A printed plastic cover is held on a robot's body by M6 socket screws, which are undone at every service. Under constant pressure the plastic would creep and the screws would work loose. This part takes the clamping force instead.

Datum: the joint face between cover and body.
- Below the joint: a flush steel M6 insert with a flange 10.6 in diameter.
- Above it: the cover's seat for this part, 10.5 mm up, at the bottom of a recess 11 in diameter. The hole below the seat will be bored to suit.
- The screw head is 10 in diameter and the screw 20 long. The insert is threaded for 8 mm.
- Screw positions in printed pieces may be out by a few tenths.
- It must hold the cover down and stay in it when the screw is out.
- Damp air with ammonia.
- Quantity: 480 a year.

Metal has to run from the screw head to the insert, so this is a flanged tube turned from aluminium bar and anodised against the damp air.

It is 11.3 long: 10.5 from seat to joint plus a flange of 0.8. Its end therefore lands on the insert's flange just as the cover meets the body. The screw then has 8.7 mm left below the joint, enough to fill the insert's 8 mm of thread.

The bore of 7 leaves 0.5 mm all round the screw for the printed holes' errors. With an outside of 9 the wall is 1 mm and its area 25 mm², so each kilonewton of clamp gives 40 MPa. The flange of 10.6 drops into the recess of 11, spreads the head's load and holds the plastic down. Glue on the tube keeps it in the cover.

The part in build123d (millimetres):

```python
"""Screw sleeve, drawn upside down: the top of its flange lies on z = 0, and its far end, at z = 11.3, meets the joint face.

SEAM (the joint face) and SCREW_SEAT are heights above the ground.
"""

from build123d import *

SEAM = 167
SCREW_SEAT = 177.5
SLEEVE_D, SLEEVE_BORE, SLEEVE_FLANGE = 9, 7, (10.6, 0.8)  # the screws clamp metal, not the print
SLEEVE_L = SCREW_SEAT - SEAM + SLEEVE_FLANGE[1]
STAND = (Align.CENTER, Align.CENTER, Align.MIN)

with BuildPart() as sleeve:
    Cylinder(SLEEVE_FLANGE[0] / 2, SLEEVE_FLANGE[1], align=STAND)
    Cylinder(SLEEVE_D / 2, SLEEVE_L, align=STAND)
    Hole(SLEEVE_BORE / 2)

result = sleeve.part
```
